- Two of these on one cross shaft keep a lifting frame level along the shaft. Each meshes with an upright rack, and the racks are 600 mm apart. The shaft also drives the height encoder.
- Rack: module 4, 20 degrees, 40 mm wide. Its pitch line is 60 mm from the shaft's axis, which is the datum.
- Shaft: 40 mm, level, cross-drilled for a 10 mm spring pin 17.5 mm in from each end of that diameter.
- Below: a deck 49 mm under the axis, with a slot 56 mm wide round the rack.
- Load: with one outer row of bricks missing, 733 kg at 1.02 m tilts the frame with 7.3 kN m. At most that puts 12.2 kN on a tooth.
- It turns to and fro, slowly, in clay dust. 40 a year.

A pitch radius of 60 mm at module 4 makes 30 teeth. The toothed part is 40 mm wide like the rack, and its 128 mm tip circle dips into the deck's slot with 8 mm free on each side.

At worst, 12,200 N / (40 x 4) = 76 MPa, or about 190 MPa at the tooth's root with a form factor of 2.5. I therefore turn it from heat-treated 42CrMo4 and hob the teeth.

A 64 mm hub, 35 mm long, stands beside the teeth and clears the deck by 17 mm. The spring pin passes through its middle, so no hole weakens a tooth. A pin has no play, which a key would add to the encoder's reading.

The teeth are 0.32 mm thinner than half the pitch, so dirt and a welded frame's errors do not jam the mesh. Blackening, kept oiled, slows rust.

CAD program (CadQuery, mm):

```python
"""Rack pinion."""

import math
import cadquery as cq

LEAD = 1  # lead-in chamfer
# module, teeth, width; diameter, length
RACK_PINION, RACK_HUB, BACKLASH = (4, 30, 40), (64, 35), 0.08  # backlash in modules
SYNC_D = 40
SYNC_PIN = 10


def polar(r, degrees):
    return r * math.cos(math.radians(degrees)), r * math.sin(math.radians(degrees))


def teeth(gear, points=6):
    """Involute teeth of 20 degrees, one of them on +x, with the root that a hob's rounded tip leaves."""
    m, count, width = gear
    pitch, pressure = m * count / 2, math.radians(20)
    base, root, tip, nose = pitch * math.cos(pressure), pitch - 1.25 * m, pitch + m, 0.27 * m
    involute = lambda r: math.tan(a := math.acos(base / r)) - a
    half = lambda r: math.degrees((math.pi / 2 - BACKLASH) * m / (2 * pitch) + involute(pitch) - involute(r))
    deep = 1.25 * m - nose
    aside = (math.pi / 2 + BACKLASH) * m / 2 - deep * math.tan(pressure) - nose / math.cos(pressure)

    def fillet_at(slant):
        along, out = deep * math.tan(slant) + nose * math.sin(slant), pitch - deep - nose * math.cos(slant)
        return math.hypot(along, out), math.degrees(math.pi / count - math.atan2(along, out) + (deep * math.tan(slant) - aside) / pitch)

    foot = [fillet_at((math.pi / 2 - pressure) * k / (points - 1)) for k in range(points)]
    flank = [(r := foot[-1][0] + (tip - foot[-1][0]) * (k / (points - 1)) ** 1.5, half(r)) for k in range(1, points)]
    right = [polar(r, -a) for r, a in foot + flank]
    left = [polar(r, a) for r, a in reversed(foot + flank)]
    tooth = (
        cq.Workplane("XY")
        .moveTo(*polar(root - 1, -foot[0][1]))
        .lineTo(*right[0])
        .spline(right[1:], includeCurrent=True)
        .threePointArc((tip, 0), left[0])
        .spline(left[1:], includeCurrent=True)
        .lineTo(*polar(root - 1, foot[0][1]))
        .close()
        .extrude(width)
        .val()
    )
    ring = cq.Workplane("XY").polarArray(0, 0, 360, count).eachpoint(lambda loc: tooth.moved(loc))
    return cq.Workplane("XY").circle(root + 0.02).extrude(width).union(ring)


def make_rack_pinion():
    width = RACK_PINION[2]
    hub_d, hub_length = RACK_HUB
    hub = (
        cq.Workplane("XY", origin=(0, 0, width))
        .circle(hub_d / 2)
        .extrude(hub_length)
        .faces(">Z")
        .edges()
        .chamfer(LEAD)
    )
    pin = (
        cq.Workplane("XZ", origin=(0, 0, width + hub_length / 2))
        .circle(SYNC_PIN / 2)
        .extrude(hub_d, both=True)
    )
    return (
        teeth(RACK_PINION)
        .union(hub)
        .faces(">Z")
        .workplane(origin=(0, 0, 0))
        .hole(SYNC_D)
        .edges("%CIRCLE")
        .edges(cq.selectors.RadiusNthSelector(0))
        .chamfer(LEAD)
        .cut(pin)
    )


result = make_rack_pinion()
```
